A folding rule's joint is held shut by a spring that pushes a rivet's neck and a hollow plate apart; it must give at least 50 N with the joint caught and survive 15,000 openings, each of which squeezes it by a further 0.5 mm. Measured from the neck's end face (4 mm across, with a 3 mm shank rising through its middle), the plate's flat ceiling is 1.65 mm up, less 0.15 mm once the parts are coated, and is 32.2 mm long and 9.2 mm wide. Below the plate the spring lies in a wooden pocket, a 32 × 6 mm slot with a 9.7 mm circle round the shank, whose floor is 0.05 mm below the neck's face; the joint is oiled but open to damp, and takes 1.8 million springs a year.

Caught and coated, there is 1.5 mm of height, and 1.0 mm when the joint lifts. A single bowed strip of 0.8 mm spring steel fits and still has 0.2 mm left before it lies flat. It is stamped from hard strip and oiled; electroplating could embrittle it.

The strip is 31.5 mm long, nearly the whole ceiling, because long wings bend more gently. Fitted, it is bowed 0.85 mm, or 0.70 mm once the parts are coated; free, 1.65 mm. At an estimated 57 N/mm that gives 57 × 0.95 = 54 N caught and 57 × 1.45 = 83 N lifted.

The 3.2 mm hole sits where bending is greatest, so an eye of 9.2 mm surrounds it and leaves 6 mm of metal. There the lifted stress is 41.5 N × 13.75 mm / 0.64 mm³ = 890 MPa. The wings taper from 3.4 to 1.5 mm, as the bending falls toward the tips, and join the eye in 4.5 mm radii. The edge of the hole is the weak spot: an estimated 1,400 MPa, close to the strip's limit, so life must be tested.

The model, in CadQuery:

```python
"""Leaf spring. The crown lies on the rivet's neck at z = 0; the wings rise to the plate's flat ceiling."""

import math
import cadquery as cq

PIVOT_HOLE_D = 3.2  # in wood, plates and spring
CORNER_R = 0.4  # of punched outlines
SPRING_L, SPRING_W, SPRING_TIP_W, SPRING_T = 31.5, 3.4, 1.5, 0.8
EYE_D, WING_ROOT_R = 9.2, 4.5
CROWN_L = 17  # between the middles of its two long bends
SPRING_R = 80
BOW = 0.85  # in a joint that has caught; paint and plating take 0.15 of it
WING_ROOT = (EYE_D ** 2 - SPRING_W ** 2) ** 0.5 / 2

# The bent strip, longer and wider than the punched outline
slope = math.atan2(BOW, (SPRING_L - CROWN_L) / 2)
bend = SPRING_R * math.tan(slope / 2)  # from the middle of a bend to its ends, along the tangents
dx, dz = SPRING_T * math.sin(slope), -SPRING_T * math.cos(slope)  # through the wing's thickness


def on_wing(distance):
    """A point on the wing's upper side, measured from the middle of the bend."""
    return CROWN_L / 2 + distance * math.cos(slope), SPRING_T + distance * math.sin(slope)


bend_x, bend_z = on_wing(bend)
end_x, end_z = on_wing(SPRING_L / 2)

strip = (
    cq.Workplane("XZ")
    .lineTo(CROWN_L / 2 - bend, 0)
    .tangentArcPoint((bend_x + dx, bend_z + dz), relative=False)
    .lineTo(end_x + dx, end_z + dz)
    .lineTo(end_x, end_z)
    .lineTo(bend_x, bend_z)
    .tangentArcPoint((CROWN_L / 2 - bend, SPRING_T), relative=False)
    .lineTo(0, SPRING_T)
    .close()
    .extrude(EYE_D, both=True)
    .mirror("YZ", union=True)
)

outline = (
    cq.Workplane("XY")
    .moveTo(SPRING_L / 2, -SPRING_TIP_W / 2)
    .lineTo(SPRING_L / 2, SPRING_TIP_W / 2)
    .lineTo(WING_ROOT, SPRING_W / 2)
    .threePointArc((0, EYE_D / 2), (-WING_ROOT, SPRING_W / 2))
    .lineTo(-SPRING_L / 2, SPRING_TIP_W / 2)
    .lineTo(-SPRING_L / 2, -SPRING_TIP_W / 2)
    .lineTo(-WING_ROOT, -SPRING_W / 2)
    .threePointArc((0, -EYE_D / 2), (WING_ROOT, -SPRING_W / 2))
    .close()
    .extrude(2 * SPRING_T + BOW)
    .edges("|Z").edges("not(<X or >X)").fillet(WING_ROOT_R)
    .edges("|Z").edges("<X or >X").fillet(CORNER_R)
    .faces(">Z").workplane(origin=(0, 0, 0)).hole(PIVOT_HOLE_D)
)

result = strip.intersect(outline)
```
